The plastic cover on the end of a linear module rises above the base, and its upper half needs a hold. This part ties it to the stop block just inside. Datum: the block's front face (x, toward the cover), its side face (y, outward) and the base's underside (z).

The block is 16 deep and reaches z 63. Its side has two M3 threads at x 4.5, z 51.5 and 58.5. The cover has a boss facing the block at x 33, y 10, z 45, for a 2.9 mm tapping screw driven from the block's side. The cover begins at x 20, and its inner roof is at z 55.

Expect knocks and people leaning on the cover, nothing more. 1600 a year.

Two faces at right angles have to be joined under a light load: a bent strip of 1.5 mm steel does it without any tooling. It is laser cut from DC01, bent once and blackened.

The leg lies along the block's side and is 33 mm long, so its flange meets the boss. Against the block it is 26 mm high, which gives room for both M3 screws; two of them stop it turning. Beyond the block it narrows to 14 mm, from z 38 to 52, and so passes under the cover's roof.

The flange turns outward by 16 mm and has one 3.4 mm hole at the boss. Clearance in the holes takes up the difference between a moulded cover and a milled block. The inner bend radius equals the sheet's thickness.

CAD program (OpenSCAD, mm):

```openscad
// Left cap bracket. Its leg lies on y = 0, the side of the stop block; hand 1 has its flange toward +y.

$fn = 96;
eps = 0.01;

CLEAR_3 = 3.4;
SHEET = 1.5;
BASE_L = 1320;
STOP_X = 640;
STOP_T = 16;
STOP_W = 60;
CAP_BOSS_Y = 40;
CAP_BOSS_Z = 45;
CAP_BOSS_X = 13;
BRACKET_Z0 = 37;
BRACKET_Z1 = 63;
BRACKET_HOLE_X = 4.5;
BRACKET_HOLES_Z = [51.5, 58.5];
BRACKET_TONGUE_H = 14;
BRACKET_FLANGE = 16;
BRACKET_L = BASE_L / 2 + CAP_BOSS_X - STOP_X;

function xy(c) = [c[0], c[1]];
function unit(v) = v / norm(v);

// The arc that rounds a right-angled corner p between its neighbours a and b.
function corner_arc(a, p, b, r) =
    let (u = unit(a - p), v = unit(b - p), steps = ceil($fn / 4))
    [for (i = [0 : steps])
        let (t = 90 * i / steps)
        p + r * (u * (1 - sin(t)) + v * (1 - cos(t)))];

// A face through corners [u, v] or [u, v, radius]; rounded corners are right-angled.
module outline(corners) {
    n = len(corners);
    polygon([for (i = [0 : n - 1])
        let (c = corners[i])
        each len(c) > 2
            ? corner_arc(xy(corners[(i + n - 1) % n]), xy(c), xy(corners[(i + 1) % n]), c[2])
            : [c]]);
}

// A plain hole under z = 0.
module bore(d, depth) {
    translate([0, 0, -depth - eps])
        cylinder(d = d, h = depth + 2 * eps);
}

// Sheet bent through 90 degrees on a radius of its thickness, with its outer corner at the origin:
// the leg runs along -u, the flange along +v.
module angle_section(leg, flange, t = SHEET) {
    outline([[-leg, 0], [0, 0, 2 * t], [0, flange], [-t, flange], [-t, t, t], [-leg, t]]);
}

// The cap bracket seen from the side (x, z); x = 0 is the stop block's front.
module bracket_side() {
    low = CAP_BOSS_Z - BRACKET_TONGUE_H / 2;
    high = CAP_BOSS_Z + BRACKET_TONGUE_H / 2;
    outline([[0, BRACKET_Z0, 1.5], [STOP_T, BRACKET_Z0], [STOP_T + low - BRACKET_Z0, low], [BRACKET_L, low],
             [BRACKET_L, high], [STOP_T, high, 1.5], [STOP_T, BRACKET_Z1, 1.5], [0, BRACKET_Z1, 1.5]]);
}

module bracket() {
    difference() {
        intersection() {
            translate([BRACKET_L, 0, 0])
                linear_extrude(BRACKET_Z1)
                    angle_section(BRACKET_L, BRACKET_FLANGE);
            rotate([90, 0, 0])
                linear_extrude(2 * BRACKET_FLANGE, center = true)
                    bracket_side();
        }
        for (z = BRACKET_HOLES_Z)
            translate([BRACKET_HOLE_X, SHEET, z])
                rotate([-90, 0, 0])
                    bore(CLEAR_3, SHEET);
        translate([BRACKET_L, CAP_BOSS_Y - STOP_W / 2, CAP_BOSS_Z])
            rotate([0, 90, 0])
                bore(CLEAR_3, SHEET);
    }
}

hand = 1;

if (hand < 0)
    mirror([0, 1, 0]) bracket();
else
    bracket();
```
